Each drive wheel needs a housing that carries its bearings, holds the gearmotor and keeps water out of the hull. That makes 120,000 a year.

Datum: axle centre, outer face of the hull's flat ring; distances count outward. The ring and the screw bosses end in this plane, 9 mm out from the hull's wall.
- **Hull:** a 56 mm hole, with a flat ring round it to 63; four screw bosses on radius 39, at 45 degrees.
- **Gearmotor:** 52 in diameter, inside the hull, face at 0; a pilot of 28 x 2; four M4 threads on radius 22, on the axes. Its M4 x 10 screws go in from outside, each with a 4.5 x 7 x 1 bonded seal under its head.
- **Shaft:** 12 mm, with two 12 x 28 x 8 bearings slid on in retaining compound that is still wet, from 2 to 18. A 12 x 22 x 7 lip seal goes outside them.
- **Wheel:** a collar of 40 bore starts at 19; the hub's face is at 29.

Loads: 175 N across the axle at 38, and 12 N m of motor torque. Wet grass and hose water outside.

Bearings and seal must share one axis, and the wheel's load must reach a plastic hull over a wide foot. Die-cast A380 gives a stiff body at this volume, and the seats are bored in one set-up.

The 28 mm bore is 18 deep: the motor's pilot fills the first 2 mm and the bearings the rest. The 22 mm seal seat follows. At the end a 14 mm mouth leaves 1 mm round the shaft, holds the seal in and keeps long grass off its lip. The nose ends at 27.5, 1.5 mm short of the wheel, and lies inside its collar.

The flange is 67 mm across and 4 thick, with four ears for the hull's screws. At 12 N m each screw carries 12 / (4 x 0.039) = 77 N. A 2 mm spigot centres the housing in the hull's hole, and a groove 1.15 deep takes a 58 x 1.5 O-ring on the flat ring. The gearmotor's screw holes lie inside that O-ring, so the bonded seals must keep the water out there.

CAD program (build123d, mm):

```python
"""Axle housing. z runs outward from the face of the hull's flat ring."""

import math
from build123d import *

GATE_LAND = 2  # the straight edge on which the trim die shears a die casting's gate
AXLE_FLANGE = 4
AXLE_SCREW_R = 39
GEARBOX_SCREW_R = 22


def lean(degrees):
    return math.tan(math.radians(degrees))


def polar(r, degrees):
    return r * math.cos(math.radians(degrees)), r * math.sin(math.radians(degrees))


def around(r, count, first=0):
    return [polar(r, first + 360 * k / count) for k in range(count)]


def outline(corners, z, grow=0):
    """A closed outline at height z through corners (x, y, radius), counter-clockwise, moved outward by grow."""
    points, turns = [Vector(c[0], c[1], z) for c in corners], []
    for k, p in enumerate(points):
        a, b = (p - points[k - 1]).normalized(), (points[(k + 1) % len(points)] - p).normalized()
        p += Vector(a.Y + b.Y, -a.X - b.X, 0) * (grow / (1 + a.dot(b)))
        r = corners[k][2] if len(corners[k]) > 2 else 0
        if r:
            r, half = max(r + math.copysign(1, a.cross(b).Z) * grow, 0.2), math.acos(a.dot(b)) / 2
            turns.append((p - a * r * math.tan(half), p + (b - a).normalized() * (r / math.cos(half) - r), p + b * r * math.tan(half)))
        else:
            turns.append((p,))
    edges = []
    for turn, following in zip(turns, turns[1:] + turns[:1]):
        edges += [Edge.make_three_point_arc(*turn)] if len(turn) > 1 else []
        edges += [Edge.make_line(turn[-1], following[0])] if (turn[-1] - following[0]).length > 1e-5 else []
    return Wire(edges)


def prism(corners, z0, z1, draft=0, grow=0):
    """The outline at z0, carried to z1; it narrows on the way by the draft."""
    if not draft:
        return Solid.extrude(Face(outline(corners, z0, grow)), (0, 0, z1 - z0))
    return Solid.make_loft([outline(corners, z0, grow), outline(corners, z1, grow - abs(z1 - z0) * lean(draft))], ruled=True)


def peg(at, d, z0, z1, draft=0):
    """A round of diameter d at z0, carried to z1; it narrows on the way by the draft."""
    plane, h = Plane((at[0], at[1], z0), x_dir=(1, 0, 0), z_dir=(0, 0, z1 - z0)), abs(z1 - z0)
    return Solid.make_cone(d / 2, d / 2 - h * lean(draft), h, plane) if draft else Solid.make_cylinder(d / 2, h, plane)


def strap(a, b, w):
    """The corners of a strap from a to b, w wide and round at b."""
    way = Vector(b[0] - a[0], b[1] - a[1]).normalized() * (w / 2)
    return [(a[0] + way.Y, a[1] - way.X), (b[0] + way.X + way.Y, b[1] + way.Y - way.X, w / 2), (b[0] + way.X - way.Y, b[1] + way.Y + way.X, w / 2), (a[0] - way.Y, a[1] + way.X)]


def turned(*profile):
    """A half section (r, z) turned about z."""
    return Solid.revolve(Face(Wire.make_polygon([(r, 0, z) for r, z in profile])), 360, Axis.Z)


AXLE_BORES = [(28, 18), (22, 25.5), (14, 27.5)]  # two 6001 bearings, the lip seal, the lip that keeps grass out
cast = False

(big, deep), (seal, far), (lip, end) = AXLE_BORES
bore = [(big / 2 + 0.5, 0), (big / 2, 0.5), (big / 2, deep), (seal / 2 + 0.4, deep), (seal / 2, deep + 0.4), (seal / 2, far), (lip / 2, far), (lip / 2, end)]
cored = [(big / 2 - 0.2, 0), (big / 2 - 0.8, deep - 0.3), (seal / 2 - 0.3, deep - 0.3), (seal / 2 - 0.6, far - 0.3), (lip / 2 - 0.3, far - 0.3), (lip / 2 - 0.5, end)]
with BuildPart() as p:
    add(turned(*(cored if cast else bore), (13.5, end), (14.2, end - 0.7), (14.5, deep + 3), (16.2, deep + 3), (17, deep + 2.2), (17.5, AXLE_FLANGE + 0.8), (18.3, AXLE_FLANGE), (33.3, AXLE_FLANGE), (33.5, GATE_LAND), (33.5, 0),
               (30.9, 0), (30.8, 1.15), (28.8, 1.15), (28.7, 0), (27.9, 0), (27.7, -2), (26.5, -2), (26.3, 0)))
    add([prism(strap(polar(32, a), polar(AXLE_SCREW_R, a), 11), 0, AXLE_FLANGE, 3) for a in range(45, 360, 90)])
    add([peg(at, 4.9, 0, AXLE_FLANGE, 3) for at in around(AXLE_SCREW_R, 4, 45) + around(GEARBOX_SCREW_R, 4)], mode=Mode.SUBTRACT)

result = p.part
```
